- A rocker moves the pitch slider of a model aircraft's propeller to and fro. This link joins the two, one on each side.
- Both ends turn on steel pins, 2.98 mm at the rocker and 3 mm at the slider, 25 mm apart.
- At the rocker, the room between the pin's head and the rocker's arm is 2.4 mm.
- The rocker swings about 13 degrees one way and 8 the other.
- Load per link: 12 N in flight, pushing or pulling, and 80 N if the mechanism jams.
- It works in dust, and nobody will oil it often.
- Twenty a year.

The link is a small bearing at each end, so wear decides more than strength. Brass runs on steel pins without separate bushes, and C260 comes as sheet that a laser can cut.

At 1.9 mm thick it has 0.5 mm of side play under the pin's head, enough not to bind. Even the jam load gives only 14 MPa on the pin (80 / (3 x 1.9)).

The eyes are reamed to 3.03 mm after cutting, because a laser edge is too rough and tapered to run on. That leaves 0.03 to 0.05 mm of play, which matters, as any slack here is slack in the propeller's pitch. The width is 8 mm throughout, with round ends. Each eye keeps about 2.5 mm of metal on either side, where 80 N is under 9 MPa.

The model, in CadQuery:

```python
"""Drag link."""

import cadquery as cq

SHEET = 1.9
SLIDER_S = 26
ROCKER_AT = (51, -20)
DRAG_LINK = ROCKER_AT[0] - SLIDER_S


def bar(length, width, t, d):
    """A flat link with an eye at each end."""
    return (
        cq.Workplane("XY")
        .center(length / 2, 0)
        .slot2D(length + width, width)
        .pushPoints([(-length / 2, 0), (length / 2, 0)])
        .circle(d / 2)
        .extrude(t)
    )


def make_drag_link():
    return bar(DRAG_LINK, 8, SHEET, 3.03)


result = make_drag_link()
```
